Inside a hand-held light sculpture, two leaning panels carry a ring. This part keeps the panels apart and the ring round and in place. Measured from the ring's axis, Y to the rear:

- The panels' inner faces are at Y -27.9 and +28.7. Both are about 45 mm wide and 0.8 mm thick, and lean inward by 32 and 23 degrees.
- Each panel has a level slit 1.6 mm high, 32 mm long in front and 26 mm behind.
- The ring has a 77.5 mm bore, a 0.5 mm wall and four level slots, 8 x 1 mm, at 45, 135, 225 and 315 degrees, at the same height as the panels' slits.
- A light strip, 12.5 x 4 mm, runs up the inside of each panel: 6.8 mm left of the middle in front, on the middle behind.
- A hand may squeeze the ring's foot with 10 N.
- It must let light through.
- One a year.

A strut, a former for the ring and a lock can all be one flat plate, so I cut a disc from 0.8 mm frosted PET and bend nothing. Its radius is 38.6 mm, 0.15 mm inside the ring's bore.

Two straight edges bear on the panels, with a horn at each side of the panel to stop it shifting. Tenons 30.4 and 24.4 mm wide reach 5 mm out through the slits. The strip takes up to 4 / cos 32° = 4.7 mm measured level, so the notches for it are 5 mm deep and 13.5 mm wide. They also part the tenons.

Four hammer heads hold the ring. Each is 10 mm wide on a 5 mm neck, so once it is buttoned through an 8 mm slot it can't slide straight out. The heads stay visible outside. I estimate that the plate buckles above 20 N, twice the squeeze; that should be tested.

The part in CadQuery (millimetres):

```python
"""Bulkhead: the plate between the panels. Its origin is on the ring's axis, at half its thickness.

The collar is the ring. The column is one sheet, whose floor is folded up at both ends into the panels.
A bridge is a strap between two slits of a panel, which holds the light strip; the tenons use its upper slit.
"""

import math
import cadquery as cq

SHEET = 0.5  # thickness of the ring's sheet
HALF = SHEET / 2
CORNER_R = 1  # on the tenons' corners
COLUMN_T = 0.8  # thickness of the panels' heavier sheet, and of this plate
COLUMN_HALF = COLUMN_T / 2
FLOOR = 51  # middle of the floor to each fold
FOLD_R = 2
FRONT_ROWS = [(FLOOR, 74, FOLD_R), (12, 22, 60), (15, 26, 60), (44, -15.5, 60), (85, 29.5, 25)]
REAR_ROWS = [(FLOOR, 88, FOLD_R), (14, 10, 120), (14, 15, 75), (50, -20, 80)]
NECK_AT = 250  # along the blank, where the panels stop narrowing
BRIDGE_W = 10
CLIP_PLAY = 0.2
BRIDGE_GRIP = 0.15
FRONT_SPAN = 32
REAR_SPAN = 26
BULKHEAD_Z, BULKHEAD_PLAY = 108, 0.15  # level with the upper slit of a bridge in each panel
TENON_L, TENON_SLIT = 5, 1.6  # its tenons cross that slit at a slant
NOTCH_W, NOTCH_DEEP = 13.5, 5  # a way for each length of the strip
BUTTONS = (45, 135, 225, 315)
BUTTON_NECK = 5
BUTTON_HEAD = 10
BUTTON_H = 2
COLLAR_R = 39
COLLAR_Z = 104
TUBE_T = 4
STRIP_R = 20  # the least radius that the strip bears
RUN_Z, RISER_Y = 31.5, -48
RUN_OFFSET, RUN_SKEW = 13.8, 3.5
COLUMN_Z = SHEET + COLUMN_HALF
ON_PANEL = COLUMN_HALF + TUBE_T / 2 - BRIDGE_GRIP


def folded(rows, x, lift=0):
    """Where a spot of the blank lies once the sheet is formed: its reach, its height and the sheet's slope there."""
    reach, height, slope = 0, 0, 0
    for run, angle, radius in rows:
        flat = min(x, run)
        bend = min(x - flat, math.radians(abs(angle)) * radius)
        radius = math.copysign(radius, angle)
        turned = slope + bend / radius
        reach += flat * math.cos(slope) + radius * (math.sin(turned) - math.sin(slope))
        height += flat * math.sin(slope) + radius * (math.cos(slope) - math.cos(turned))
        slope = turned
        x -= flat + bend
    reach += x * math.cos(slope) - lift * math.sin(slope)
    height += x * math.sin(slope) + lift * math.cos(slope)
    return reach, height, slope


def panel_at(rows, z, face=-COLUMN_HALF):
    """How far along the blank a face of a panel reaches a height."""
    low, high = FLOOR, NECK_AT
    for _ in range(40):
        middle = (low + high) / 2
        if COLUMN_Z + folded(rows, middle, face)[1] < z:
            low = middle
        else:
            high = middle
    return middle


def collar_reach(rows, x, radius, face=0):
    """Half the width at which a panel reaches a radius about the column's axis."""
    return math.sqrt(radius**2 - folded(rows, x, face)[0] ** 2)


def strip_across():
    """How far from the middle of the front bridge the strip passes."""
    bridge = panel_at(FRONT_ROWS, BULKHEAD_Z, 0) - BRIDGE_W / 2
    reach, height, slope = folded(FRONT_ROWS, bridge, ON_PANEL)
    along = (reach + RISER_Y) / math.cos(slope)  # from the riser's upper corner to the bridge
    riser = height - along * math.sin(slope) - (RUN_Z - COLUMN_Z)
    length = -RISER_Y + riser + along
    for turn, radius in [(math.pi / 2, STRIP_R), (slope - math.pi / 2, 2 * STRIP_R)]:
        length -= radius * (2 * math.tan(turn / 2) - turn)  # the bends cut the corners
    return RUN_OFFSET - length * math.tan(math.radians(RUN_SKEW))


head = COLLAR_R + HALF + BULKHEAD_PLAY
button = (
    cq.Workplane()
    .box(BUTTON_H, BUTTON_HEAD, COLUMN_T, centered=(False, True, True))
    .edges("|Z")
    .fillet(BUTTON_H / 3)
    .union(cq.Workplane().box(2 * BUTTON_H, BUTTON_NECK, COLUMN_T))
    .translate((head, 0, 0))
)

bulkhead = cq.Workplane().circle(COLLAR_R - HALF - BULKHEAD_PLAY).extrude(COLUMN_HALF, both=True)
for angle in BUTTONS:
    bulkhead = bulkhead.union(button.rotate((0, 0, 0), (0, 0, 1), angle))

for side, rows, span, middle in [(-1, FRONT_ROWS, FRONT_SPAN, -strip_across()), (1, REAR_ROWS, REAR_SPAN, 0)]:
    face = side * folded(rows, panel_at(rows, BULKHEAD_Z + COLUMN_HALF, COLUMN_HALF), COLUMN_HALF)[0]
    edge = collar_reach(rows, panel_at(rows, COLLAR_Z), COLLAR_R - HALF, -COLUMN_HALF)
    # its edge bears on the panel, between two horns
    seat = (
        cq.Workplane()
        .box(2 * (edge + BULKHEAD_PLAY), COLLAR_R, 2 * COLUMN_T)
        .translate((0, face + side * COLLAR_R / 2, 0))
    )
    tenons = (
        cq.Workplane()
        .box(span - TENON_SLIT, 2 * TENON_L, COLUMN_T)
        .edges("|Z")
        .fillet(CORNER_R)
        .translate((0, face, 0))
    )
    notch = (
        cq.Workplane()
        .box(NOTCH_W, COLLAR_R + NOTCH_DEEP, 2 * COLUMN_T)
        .edges("|Z")
        .fillet(CLIP_PLAY)
        .translate((middle, face + side * (COLLAR_R - NOTCH_DEEP) / 2, 0))
    )
    bulkhead = bulkhead.cut(seat).union(tenons).cut(notch)

result = bulkhead
```
